Eighteen of these a year join the M12 rods of an ankle rehabilitation robot to the M12 studs of their ball joints. Stud and rod butt end to end inside the part, which sets the rod's length. Measured from that joint, 13.2 mm of the stud's thread is free before its jam nut, and 21.2 mm of the rod's thread at most before the other nut. Both nuts are 18 mm across flats and lock against the part's ends. It must pass up to 1.9 kN of push or pull and be held by a spanner while the nuts are tightened.

All it has to be is a long nut. A length of 30 mm takes the full 13.2 mm of stud and 16.8 mm of rod, at least about one diameter of full thread on each side, and leaves 4.4 mm of rod thread spare for the second nut.

The outside is 18 mm, like the nuts' flats, so each nut seats on the whole end face. Two flats, 16 mm apart and 12 mm long, sit in the middle for the spanner. At the flats, about 130 mm² of steel remain outside the thread, so 1.9 kN makes only 15 MPa.

Such a low stress lets free-cutting 11SMnPb30 do the job. The sleeve is tapped right through and parted off the bar; then its second end is faced, so that both nuts lock squarely, and the flats are milled.

The model, in CadQuery:

```python
"""Sleeve. z = 0 is its end at the stud's jam nut; stud and rod meet at z = 13.2."""

import cadquery as cq

EDGE = 0.5  # chamfer of the outer edges at both ends
ROD_D = 12
SLEEVE_D = 18
SLEEVE_L = 30
FLATS_L = 12
SLEEVE_FLATS = 16


def spanner_flats(flats, middle):
    x = flats / 2 + 10
    return (
        cq.Workplane("XY", origin=(0, 0, middle))
        .pushPoints([(-x, 0), (x, 0)])
        .box(20, 60, FLATS_L)
    )


sleeve = (
    cq.Workplane("XY")
    .circle(SLEEVE_D / 2)
    .circle(ROD_D / 2)
    .extrude(SLEEVE_L)
    .faces("<Z or >Z")
    .edges(cq.selectors.RadiusNthSelector(-1))
    .chamfer(EDGE)
    .cut(spanner_flats(SLEEVE_FLATS, SLEEVE_L / 2))
)

result = sleeve
```
